The first sun gear of a small planetary gearbox sits on a 0.69 mm motor shaft that has a flat 0.12 mm deep and 0.85 mm long at its tip. From that tip, going forward, a retaining shim with a 1.7 mm hole lies at 0.45 to 0.55 mm, and three nylon planets run at 0.6 to 1.7 mm. The next carrier can come as close as 1.75 mm and has a recess 0.8 mm across and 0.45 mm deep at its centre. A bearing head stands 0.9 mm behind the tip, and the space behind the shim is 3 mm across. The planets have 11 teeth, module 0.15, 20 degrees, 1.94 mm over the tips, on a 1.4 mm radius in a 29-tooth ring; the stage must give 5.14:1. The shaft floats 0.1 mm forward, runs up to 43,000 rpm and stalls at 0.54 mN m. We build 500,000 a year.

A ratio of 5.14 with a 29-tooth ring means seven teeth: 1 + 29/7. Their root circle is only 0.8 mm, so a shaft inside them would leave a 0.055 mm wall. I keep the toothed part solid and grip the shaft in a 2 mm hub behind it.

The hub's bore is 0.01 mm tight and 0.8 mm deep, and its flat carries the torque. The hub is also larger than the shim's hole, so the pinion cannot creep off.

Acetal runs quietly against nylon planets and moulds with teeth and hub in one piece. Positive profile shift thickens the small teeth at the root. Their free ends are bevelled by 0.12 mm to find their way between the planets.

The teeth end 1.6 mm ahead of the shaft's tip, or 1.7 mm with the shaft forward, just short of the carrier. A central gate keeps them round, and its pip turns in the carrier's recess.

The model, in OpenSCAD:

```openscad
// Pinion. The first sun; the rotor shaft's flatted end is pressed into the hub behind the teeth.
// z runs backward from the hub's front face: the teeth lie below 0, and the shaft's tip sits at z = 0.25.
// SHAFT_Z and PINION_Z place the shaft's tip and that face from the motor's front face.

$fn = 96;
eps = 0.01;

PINION_PRESS = 0.01;
BUSH_FIT = 0.01;
PLAY = 0.05;
BUSH_BORE = 0.7;
SHAFT_D = BUSH_BORE - BUSH_FIT;
SHAFT_Z = -1.6;
SHAFT_FLAT = 0.12;
MODULE = 0.15;
PRESSURE_ANGLE = 20;
SHIFT = 0.375;
ROOT_FILLET = 0.05;
SUN_TEETH = 7;
SUN_ROOT = 0.8;
SUN_TIP = 1.44;
SUN_LEAD_IN = 0.12;
PINION_HUB_D = 2.0;
PINION_HUB_L = 1.05;
PINION_W = 1.35;
PINION_Z = -1.85;

// A cylinder from z0 to z1.
module rod(d, z0, z1) {
    translate([0, 0, z0]) cylinder(d = d, h = z1 - z0);
}

function polar(r, angle) = [r * cos(angle), r * sin(angle)];

// The polar angle, in degrees, that an involute has turned through at radius r.
function involute(base, r) =
    let (a = acos(min(1, base / r))) tan(a) * 180 / PI - a;

// Involute spur teeth, the first on +x, with radial flanks under the base circle.
module gear_outline(teeth, inner_d, outer_d, shift = 0) {
    inner = inner_d / 2;
    outer = outer_d / 2;
    base = MODULE * teeth / 2 * cos(PRESSURE_ANGLE);
    thickness = MODULE * (PI / 2 + 2 * shift * tan(PRESSURE_ANGLE));
    at_base = (thickness / (MODULE * teeth) + tan(PRESSURE_ANGLE)) * 180 / PI - PRESSURE_ANGLE;
    start = max(base, inner);
    pitch = 360 / teeth;
    steps = 16;
    flank = [for (i = [0 : steps])
        let (r = start + (outer - start) * i / steps) [r, at_base - involute(base, r)]];
    foot = flank[0][1];
    tip = flank[steps][1];
    gap = pitch - 2 * foot;

    // The offsets round the corners at the root.
    offset(r = -ROOT_FILLET) offset(delta = ROOT_FILLET)
        polygon([for (k = [0 : teeth - 1]) let (middle = k * pitch) each concat(
            [for (p = flank) polar(p[0], middle - p[1])],
            [polar(outer, middle)],
            [for (i = [steps : -1 : 0]) polar(flank[i][0], middle + flank[i][1])],
            [for (i = [0 : 8]) polar(inner, middle + foot + gap * i / 8)]
        )]);
}

// A sun below z = 0; its teeth are bevelled at their free end, to find their way between the planets.
// It reaches eps into the hub.
module sun_gear(width) {
    d = SUN_TIP + 2 * PLAY;
    bevel = SUN_LEAD_IN + PLAY;
    intersection() {
        rotate_extrude()
            polygon([
                [0, -width],
                [d / 2 - bevel, -width],
                [d / 2, -width + bevel],
                [d / 2, eps],
                [0, eps]
            ]);
        translate([0, 0, -width - eps])
            linear_extrude(width + 3 * eps)
                gear_outline(SUN_TEETH, SUN_ROOT, SUN_TIP, SHIFT);
    }
}

difference() {
    union() {
        rod(PINION_HUB_D, 0, PINION_HUB_L);
        sun_gear(PINION_W);
    }
    translate([0, 0, SHAFT_Z - PINION_Z])
        linear_extrude(PINION_HUB_L)
            difference() {
                circle(d = SHAFT_D - PINION_PRESS);
                translate([SHAFT_D - SHAFT_FLAT, 0]) square(SHAFT_D, center = true);
            }
}
```
